We need the top and both end walls of the box that supports a patient's calf and covers a push-rod actuator. Two flat side panels, 119.6 mm apart inside, will close it.

Datum: the front face, the deck's top and the middle plane. The rear face is at 225 mm. The top starts 94 mm up and falls 3 degrees to the rear; a pad 180 mm long lies on it, under 50 N of leg. The deck has M4 threads at 235 mm, in the middle and 40 mm either side. A cord bush needs a 13 mm hole in the rear wall, 55 mm up.

The 20 mm rod comes out through the front, its axis moving between 37 and 54 mm up. Its end is pinned in the foot's heel clevis, which is 33 mm wide over the pin and comes to 5 mm from the front face. Leave 25 mm for a finger beside and above both, but keep a smooth edge in front of the pad. The box overhangs a small base, so weight counts. 1,500 a year.

Top, ends and fixing foot follow one another in a line, so one strip of 1.2 mm aluminium 5052 makes them all. It is light and takes the bends. The shoulders are rolled to 20 mm outside radius, which leaves a straight of about 185 mm for the 180 mm pad and no hard edge under the leg.

At the rear the strip turns out into an 18 mm foot with three 4.5 mm holes for the deck's screws. The front stands on the deck on two legs, each about 18 mm wide.

Between those legs is the rod's opening, 84 mm wide, with 32 mm free on each side of the rod and just over 25 mm beside the clevis. It runs up into the shoulder to 90 mm. With the rod at its highest, its top is at 64 mm, so 26 mm is left above it. An opening up to 85 mm keeps more of the shoulder, but leaves only about 21 mm above the rod. That is 4 mm short, and a finger can be crushed there. With 90 mm, about 13 mm of the shoulder remains as the smooth edge in front of the pad.

The blank is laser-cut with all its holes, bent, welded to the side panels and then powder coated.

The part in CadQuery (millimetres):

```python
"""Saddle wrap: x to the rear, with the front face at 83; y from the middle plane; z up from the deck's top."""

import cadquery as cq
from math import asin, cos, radians, sin, tan

CLEAR = {3: 3.4, 4: 4.5, 5: 5.5, 7: 7.2, 8: 8.2, 12: 12.2}
PLATE_T, BEAM_W = 3, 128
SKIN_T = 1.2
SADDLE_W = BEAM_W - 2 * PLATE_T
SADDLE_FROM, SADDLE_TO, SADDLE_H, SADDLE_FALL, SADDLE_R = 83, 308, 94, 3, 20
SADDLE_FOOT = 18
SADDLE_SCREWS = [(SADDLE_TO + 10, y) for y in (-40, 0, 40)]
ROD_SLOT_W, ROD_SLOT_H, ROD_SLOT_R = 84, 90, 16  # it leaves 25 for a finger beside and above the rod and the heel clevis
GROMMET_HOLE = 13
CORD_Z = 64
COIL_R = 9
GROMMET_Z = CORD_Z - COIL_R


def polar(r, angle, centre=(0, 0)):
    return centre[0] + r * cos(radians(angle)), centre[1] + r * sin(radians(angle))


def saddle_top(x):
    return SADDLE_H - (x - SADDLE_FROM) * tan(radians(SADDLE_FALL))


SADDLE_CORNERS = [(x, saddle_top(x) - SADDLE_R / cos(radians(SADDLE_FALL))) for x in (SADDLE_FROM + SADDLE_R, SADDLE_TO - SADDLE_R)]

front, rear = SADDLE_CORNERS
r, width, end = SADDLE_R - SKIN_T, SADDLE_W - 2 * SKIN_T, SADDLE_TO + SADDLE_FOOT
square = 90 - SADDLE_FALL  # the direction square to the sloping top
lean = asin((ROD_SLOT_H - front[1]) / SADDLE_R)  # the slot ends square to the shoulder

wrap = (
    cq.Workplane("XZ")
    # the outside, from the front to the foot
    .moveTo(SADDLE_FROM, 0)
    .lineTo(*polar(SADDLE_R, 180, front))
    .tangentArcPoint(polar(SADDLE_R, square, front), relative=False)
    .lineTo(*polar(SADDLE_R, square, rear))
    .tangentArcPoint(polar(SADDLE_R, 0, rear), relative=False)
    .lineTo(SADDLE_TO, 2 * SKIN_T)
    .tangentArcPoint((SADDLE_TO + SKIN_T, SKIN_T), relative=False)
    .lineTo(end, SKIN_T)
    # the inside, back to the front
    .lineTo(end, 0)
    .lineTo(SADDLE_TO + SKIN_T, 0)
    .tangentArcPoint((SADDLE_TO - SKIN_T, 2 * SKIN_T), relative=False)
    .lineTo(*polar(r, 0, rear))
    .tangentArcPoint(polar(r, square, rear), relative=False)
    .lineTo(*polar(r, square, front))
    .tangentArcPoint(polar(r, 180, front), relative=False)
    .lineTo(SADDLE_FROM + SKIN_T, 0)
    .close()
    .extrude(width / 2, both=True)
    .edges("|Z").edges(">X").fillet(8)
)

slot_plane = cq.Plane(
    origin=(front[0] - SADDLE_R * cos(lean), 0, ROD_SLOT_H),
    xDir=(0, 1, 0),
    normal=(cos(lean), 0, -sin(lean)),
)
slot = cq.Sketch().rect(ROD_SLOT_W, 2 * ROD_SLOT_H).vertices().fillet(ROD_SLOT_R).reset()
rod_slot = (
    cq.Workplane(slot_plane)
    .placeSketch(slot.moved(cq.Location(cq.Vector(0, -ROD_SLOT_H, 0))))
    .extrude(ROD_SLOT_H, both=True)
)
screws = cq.Workplane("XY").pushPoints(SADDLE_SCREWS).circle(CLEAR[4] / 2).extrude(2 * SKIN_T, both=True)
grommet = (
    cq.Workplane("YZ", origin=(SADDLE_TO - 5, 0, 0))
    .moveTo(0, GROMMET_Z)
    .circle(GROMMET_HOLE / 2)
    .extrude(10)
)

result = wrap.cut(rod_slot).cut(screws).cut(grommet)
```
